When a lobby robot's skirt is bumped it shifts by up to 7 mm on rubber mounts, in any level direction, and must then press a switch fixed to the base. The switch has a level plunger with a 7 mm rounded tip and 5.5 mm of overtravel. The skirt's inside lies about 9.5 mm in front of that tip, curves round the robot at a radius of some 320 mm, and leans outward by 0.65 mm for every millimetre of height. Design the piece on the skirt that the plunger meets. Its position scatters by up to 1.6 mm, and the switch must not be pressed at rest. Two go on each robot, 400 a year; forces are a few newtons.

A plunger pressed by a leaning skin would be pushed upward and slide, so the skirt needs a small upright face. This is a wedge of printed ABS bonded to the skin: about 2.5 mm deep at its lower edge and 11.5 mm at the top, with a back that copies the curve less 0.15 mm for glue.

The face stands 2 mm from the free plunger. That is more than the 1.6 mm of scatter, so the switch stays free at rest. When the skirt moves its full 7 mm, the plunger goes in by 5 mm, within its overtravel when everything stands as drawn. With the scatter, though, the face may stand only 0.4 mm off, and would by itself drive the plunger in by 6.6 mm. Its overtravel and the 0.4 mm or so before it switches allow 5.9 mm, so the last 0.7 mm could break the switch. The base's designer is therefore asked for two firm posts at each switch, which halt the face 5 mm behind the free tip. They stand from 7 to 15 mm to either side of the plunger's middle, rise 15 mm above the base plate and reach about 9 mm past its edge. Each is set to within 0.5 mm against the switch itself, so the plunger goes in by 5.5 mm at most. A hard bump then bears on the solid wedge and not on the switch.

The face is 30 mm wide because the skirt also shifts sideways: from the middle, the 7 mm tip has 11.5 mm to either side. The width also serves the posts. A face that meets them has come in by at least 4.9 mm, so at most 5 mm of the 7 mm shift is sideways, or 6.6 mm with the scatter. Its short side then still reaches 8.4 mm from the plunger's middle, and the face meets both posts. The height of 14 mm leaves 3.5 mm above and below the tip. The block is printed with this face on the bed, which makes it flat and smooth.

The part in CadQuery (millimetres):

```python
"""Front striker. Its upright face lies at y = 0 and looks toward +y, at the plunger, whose middle is 8.75 mm above the origin."""

from math import cos, hypot, radians, sin
import cadquery as cq

WALL = 3
BOND = 0.15  # glue line
SKIRT_ROWS = [(42, 293, 16), (72, 314, 10), (102, 328, 5), (132, 338, 2), (162, 344, 0), (192, 347, 0), (222, 350, 0)]
SKIRT_Z = 42
BASE_Z = 70
BASE_T = 6
BASE_TOP = BASE_Z + BASE_T
BUMPER_ANGLES = (22, 135, -135, -22)
STRIKER_W = 30  # meets the plunger and the base's two stop posts beside it
STRIKER_H = 14
STRIKER_DEEP = 11
BUMPER_BODY = (49, 24, 17.5)

# The skirt's rows as one curve of radius, y of the centre and height; its parameter is the height.
skirt_line = cq.Edge.makeSpline(
    [cq.Vector(r, y, z) for z, r, y in SKIRT_ROWS],
    parameters=[row[0] for row in SKIRT_ROWS],
)


def skirt_at(z):
    """Radius and y of the centre at height z, and how fast each changes."""
    at = skirt_line.positionAt(z, mode="parameter")
    way = skirt_line.tangentAt(z, mode="parameter")
    return at.x, at.y, way.x / way.z, way.y / way.z


def bowl(out):
    """The skirt as one solid, grown by out."""
    rings = []
    for z in (SKIRT_Z - out, *range(SKIRT_Z + 18, SKIRT_ROWS[-1][0], 18)):
        r, y, dr, dy = skirt_at(z)
        front, back = out * hypot(1, dr - dy), out * hypot(1, dr + dy)
        plane = cq.Plane((0, y + (back - front) / 2, z), (0, 1, 0), (0, 0, 1))
        rings.append(cq.Workplane(plane).circle(r + (front + back) / 2).val())
    return cq.Solid.makeLoft(rings)


def striker_seat(angle):
    """The point under the middle of a striker's face, level with the base plate's top; its y points inward."""
    r, y, _, _ = skirt_at(BASE_TOP + BUMPER_BODY[2] / 2)
    s, c = sin(radians(angle)), cos(radians(angle))
    return (
        cq.Location((r * s, y - r * c, BASE_TOP))
        * cq.Location((0, 0, 0), (0, 0, 1), angle)
        * cq.Location((0, STRIKER_DEEP, 0))
    )


at = striker_seat(BUMPER_ANGLES[0])
skirt = cq.Workplane(obj=bowl(-WALL - BOND).moved(at.inverse))

result = (
    cq.Workplane("XY", origin=(0, -2 * STRIKER_DEEP, BUMPER_BODY[2] / 2))
    .box(STRIKER_W, 2 * STRIKER_DEEP, STRIKER_H, centered=(True, False, True))
    .intersect(skirt)
)
```
